- Job: an upright grip on a cradle that the operator turns by hand through 180 degrees.
- It stands on the cradle's top face, 14 mm above the turning axis and 20 mm to one side of it.
- There the cradle, 28 mm thick, has a 9 mm hole for an M8 screw, whose end stands 11 mm out of the top face.
- A bought ball knob, 25 mm across, goes on the free end. Its M8 stud is 14 mm long, and its centre lies 10 mm beyond the grip.
- Turning takes up to 8.9 N m. One hand on one knob must manage it with less than 80 N.
- Grip and knob must stay within 175 mm of the axis, to clear the base.
- Oily hands, indoor air.
- Two per bench: 24 a year.

80 N at 8.9 N m asks for an arm of at least 111 mm. A grip 100 mm long puts the knob's centre 124 mm above the axis, an arm of about 126 mm, and the force falls to 71 N. The knob's top stays within about 139 mm of the axis.

A 14 mm bar is thick enough: at the foot, around the M8 hole, bending is 71 x 110 / 241 mm³ = 32 MPa.

I saw it from bright 303 stainless bar, which resists oily hands without a coating. Both ends are the same, tapped M8 with 18 mm of thread, so it can't be fitted the wrong way round. That depth takes the 14 mm stud as well as the 11 mm of screw. Edges are broken by 0.5 mm.

The part in CadQuery (millimetres):

```python
"""Cradle handle."""

import cadquery as cq

G18 = 9.73
G14 = 13.16
PITCH = {G18: 0.907, G14: 1.337, 3: 0.5, 4: 0.7, 5: 0.8, 6: 1, 8: 1.25, 10: 1.5, 12: 1.75}
GRIP = (14, 100)


def tapped(body, face, m, depth, pitch=None):
    """A blind tapped hole, drilled three pitches deeper than its thread."""
    pitch = pitch or PITCH[m]
    return (
        body.faces(face).workplane(origin=(0, 0, 0)).hole(m, depth)
        .faces(face).workplane(origin=(0, 0, 0)).hole(m - pitch, depth + 3 * pitch)
    )


def pillar(d, length, m, depth, edge=0.5):
    bar = cq.Workplane("XY").circle(d / 2).extrude(length).edges("%CIRCLE").chamfer(edge)
    for face in (">Z", "<Z"):
        bar = tapped(bar, face, m, depth)
    return bar


result = pillar(*GRIP, 8, 18)
```
